A drag chain brings the heater's leads to a moving printer bed, and this mount joins the chain's end to the bed's carrier plate. The carrier's underside is the datum (z 0): M3 screws come down through it at x 0, y ±10 mm, and the chain's bracket bears 10.7 mm below, with M3 screws from beneath at x ±5, y 0. Two leads, 4 mm thick at x -2 and 2.2 mm at x 2.5, leave the chain toward -y at z -19, and a tug of 5 N on them must not reach the heater. It works at up to 60 °C; 150 a year are needed.

The mount has two jobs: to carry the chain and to hold the leads. A 19 x 29 mm block, 10.7 mm thick, fills the space between carrier and bracket. Its four inserts go in from opposite faces at different places, so each has its full 6.5 mm of depth.

At the end where the leads leave, a comb hangs down to z -23. Each lead snaps through a slot 0.8 of its own thickness into a round seat, which keeps it from dropping out. The seats are as wide as the leads, though, and don't squeeze them: alone, they let a 5 N tug slide the leads through the comb and reach the heater. A 2.5 mm wide cable tie is therefore drawn tight round both leads against the comb's -y face, so that the chain's pull ends at the comb. With 20 N in its strap, the tie presses on the leads with 2π x 20 = 126 N in all, and a friction coefficient of only 0.1 then holds 13 N.

The comb is 13 mm wide and 5 mm thick. A 5 N tug acts 8.3 mm below the block, so the stress at its root is 41/(13 x 5²/6) = 0.8 MPa. That matters because the piece prints upside down with the comb standing up, and this load pulls its layers apart. ABS bears 60 °C, and fine 0.15 mm layers shape the small seats.

CAD program (FreeCAD, mm):

```python
"""Y chain mount."""

import FreeCAD as App
import Part
from FreeCAD import Vector

INSERT_DEEP = 6.5  # hole for a heat-set insert of the slim series (M3 x 4 in 4.0, M4 x 6 in 5.0) and the screw's tip
FLOOR_Z = 5
T = 2.5
COMB_T = 5
Y_ROD_Z = 69
CARRIER_Z = 13.5
BED_LEADS = {"heater": (4, -2), "thermistor": (2.2, 2.5)}  # diameter, and x in the Y chain and its comb
BED_LEAD_Z = 63.5
BRACKET_FACE = 8
NARROW = (20, 25, 12, 10)  # pitch, width, bracket's screws from the pin, their pitch
BACK, UP = Vector(0, 1, 0), Vector(0, 0, 1)
FRONT = -BACK
CHAINS = {"y": (NARROW, 5, 3, 3, App.Placement(Vector(-95.5, 90, FLOOR_Z + T + BRACKET_FACE), App.Rotation(UP, 90)))}


def seats(way, *points):
    """Places on a face, their z axes pointing out of it."""
    return [App.Placement(Vector(*point), App.Rotation(UP, way)) for point in points]


def moved(by, places):
    return [by * place for place in places]


def block(x0, x1, y0, y1, z0, z1):
    return Part.makeBox(x1 - x0, y1 - y0, z1 - z0, Vector(x0, y0, z0))


def holes(places, d, depth):
    """Holes into a face."""
    return [Part.makeCylinder(d / 2, depth, place.Base, place.Rotation.multVec(-UP)) for place in places]


def insert_holes(places, depth=INSERT_DEEP, thread=3):
    return holes(places, thread + 1, depth)


def chain_headings(axis):
    """Each link's angle."""
    _, before, bent, after, _ = CHAINS[axis]
    return [min(max((k + 1 - before) * 180 / (bent + 1), 0), 180) for k in range(before + bent + after)]


def chain_pins(axis):
    """The place of each link, and last that of the moving bracket."""
    (pitch, *_), *_, start = CHAINS[axis]
    pins, at = [], Vector()
    for heading in chain_headings(axis) + [180]:
        turn = App.Rotation(BACK, -heading)
        pins.append(start * App.Placement(at, turn))
        at = at + turn.multVec(Vector(pitch, 0, 0))
    return pins


def bracket_seats(size, way):
    """A chain bracket's two screws, on the face that it is fixed to; way: -1 for the fixed end, 1 for the moving end."""
    return seats(UP, *[(way * size[2], side * size[3] / 2, -BRACKET_FACE) for side in (-1, 1)])


MOVING_BRACKET = chain_pins("y")[-1]
MOVING_SEATS = moved(MOVING_BRACKET, bracket_seats(NARROW, 1))
Y_MOUNT_AT = App.Placement(Vector(MOVING_BRACKET.Base.x, MOVING_SEATS[0].Base.y, Y_ROD_Z + CARRIER_Z), App.Rotation())
Y_MOUNT_SEATS = seats(UP, (0, -10, 0), (0, 10, 0))

chain, front, level = moved(Y_MOUNT_AT.inverse(), MOVING_SEATS), -14.5, BED_LEAD_Z - Y_MOUNT_AT.Base.z

mount = block(-9.5, 9.5, front, -front, chain[0].Base.z, 0)
mount = mount.makeFillet(3, [e for e in mount.Edges if e.BoundBox.ZLength > 1])
comb = block(-6.5, 6.5, front, front + COMB_T, level - 4, 0)  # a comb seats the leads; a cable tie round them, against its -y face, keeps the chain from pulling on the heater
mount = mount.fuse(comb).removeSplitter()
for d, x in BED_LEADS.values():
    mount = mount.cut(holes(seats(FRONT, (x, front, level)), d, COMB_T)[0])
    mount = mount.cut(block(x - 0.4 * d, x + 0.4 * d, front, front + COMB_T, level - 4, level))
for hole in insert_holes(Y_MOUNT_SEATS + chain):
    mount = mount.cut(hole)

result = mount.removeSplitter()
Part.show(result)
```
